A hydraulic damper in a prosthetic knee hangs by its rod's eye in a slot of the knee plate, and this pin carries the eye. Taking the slot's middle plane as datum, the two ears of the plate reach from 4.3 to 14 mm on either side. The right ear has a 5 mm hole with a 7 mm counterbore, 2.5 mm deep; the left has a 5 mm hole, threaded M5 over its outer 5 mm. The eye is 8 mm wide, with a 5 mm bronze bush that rocks on the pin through 150 degrees. The damper pushes with up to 2.7 kN and pulls with up to 2.1 kN. Links pass close outside, so nothing may stand out of either ear, and a fitter must be able to remove the pin from the right. 1,500 a year.

The pin is a shoulder screw: a bearing in the middle, a thread at the far end. Over the 8.6 mm slot, 2.7 kN spread along the 8 mm eye bends it with about 3.1 N m, or 250 MPa at 5 mm diameter. That calls for alloy steel, so I turn it from 42CrMo4 and blacken it.

The shank is 4.98 mm, a running fit in the bush. Its thread starts 7.5 mm from the middle plane, so 3.2 mm of plain shank lies in the left ear and no thread takes the bending at the slot's edge. The head, 6.5 mm across and 2.5 mm high, fills the counterbore flush. The far end stops 0.3 mm inside the left ear. A 2.5 mm hexagon socket, broached 1.5 mm deep, lets the pin out from the right. The bush drags on the pin as it rocks and could unscrew it, so the thread goes in with medium-strength thread lock, which the key can still break.

The part in CadQuery (millimetres):

```python
"""Rod pin. z = 0 is the underside of the head, 11.5 mm right of the slot's middle plane, and z points right, out of the ear."""

import math
import cadquery as cq

EYE_PIN = 5
BUSH_PLAY = 0.02
PLATE_REAR = 14
CHIP_ROOM = 0.4
ROD_PIN_HEAD = 6.5
ROD_PIN_SUNK = 2.5
ROD_PIN_KEY = (2.5, 1.5)
ROD_PIN_END = ROD_PIN_SUNK - 2 * PLATE_REAR + 0.3


def lathe(*points):
    """Half of a turned section, (radius, z)."""
    return cq.Workplane("XZ").polyline(points).close()


def drilled(d, depth, point=140):
    """A hole down from z = 0 that ends in the drill's point."""
    tip = -depth - d / 2 / math.tan(math.radians(point / 2))
    return lathe((0, 0), (d / 2, 0), (d / 2, -depth), (0, tip)).revolve(360, (0, 0), (0, 1))


def socket(key, depth):
    """A broached hexagon socket down from z = 0, with its pilot hole."""
    hollow = cq.Workplane("XY").polygon(6, key / math.cos(math.radians(30))).extrude(-depth)
    return hollow.union(drilled(key + 0.1, depth + CHIP_ROOM))


r, head, end = (EYE_PIN - BUSH_PLAY) / 2, ROD_PIN_HEAD / 2, ROD_PIN_END
pin = (
    lathe((0, end), (r - 0.5, end), (r, end + 0.5), (r, 0), (head, 0), (head, ROD_PIN_SUNK - 0.4), (head - 0.4, ROD_PIN_SUNK), (0, ROD_PIN_SUNK))
    .revolve(360, (0, 0), (0, 1))
    .cut(socket(*ROD_PIN_KEY).translate((0, 0, ROD_PIN_SUNK)))
)

result = pin
```
